A robot's base is wrapped in a cable drum of thin sheet, in two halves. They leave a 28° opening at the back, where a connector box stands. The drum's lower edge is fixed, and its upper edge needs tying together.

Measured from the drum's axis and the floor:
- the sheet's inner radius is 433 mm and its top is at z = 570;
- M6 screws come through the sheet at z = 546, at ±8.4, ±58.1, ±107.9 and ±157.6°;
- a stay to the connector box ends on the same radius and height at 180°, with an M8 stud that reaches 12 mm in;
- moving cables sweep out to radius 410;
- the load is a person leaning on the drum, about 500 N;
- the place is damp at times.

Twenty-five are needed a year.

Thin sheet can't hold a thread, so the tie must also serve as the nut for every screw. A flat bar does both. I use 12.7 × 19.05 mm S355 and roll it about its thinner side to an outer radius of 433 mm, so it lies against the sheet.

Its inner face is then at 420 mm, 10 mm clear of the cables. The 12.7 mm thickness gives an M6 hole two diameters of thread and takes the stay's stud fully.

The bar runs through 358° and bridges the opening at the back. Its ends stay apart by 2° at the 90° position, between two screws, where the sheet itself spans the gap; no weld is needed. The threads are tapped through in a jig, and zinc plating keeps off rust.

The part in OpenSCAD (millimetres):

```openscad
// Drum hoop.

$fn = 96;
eps = 1;

DRUM_R = 433;
DRUM_GAP = 14;
DRUM_ARC = 180 - DRUM_GAP - 0.2;
DRUM_SCREWS = [for (f = [-0.45, -0.15, 0.15, 0.45]) DRUM_ARC * f];
DRUM_TURNS = [(180 - DRUM_GAP) / 2, -(180 - DRUM_GAP) / 2];
DRUM_ANGLES = [for (turn = DRUM_TURNS, a = DRUM_SCREWS) turn + a];
HOOP_BAR = [12.7, 19.05];
HOOP_Z = 546;
HOOP_ARC = [91, 449];

module sector() {
    rotate([0, 0, HOOP_ARC[0]])
        rotate_extrude(angle = HOOP_ARC[1] - HOOP_ARC[0], $fn = 720)
            translate([DRUM_R - HOOP_BAR[0], HOOP_Z - HOOP_BAR[1] / 2])
                square(HOOP_BAR);
}

// A radial hole through the bar, at an angle about the drum's axis.
module tapped_through(size, angle) {
    rotate([0, 0, angle])
        translate([DRUM_R + eps, 0, HOOP_Z])
            rotate([0, -90, 0])
                cylinder(d = size, h = HOOP_BAR[0] + 2 * eps);
}

difference() {
    sector();

    // drum
    for (a = DRUM_ANGLES)
        tapped_through(6, a);

    // box stay
    tapped_through(8, 180);
}
```
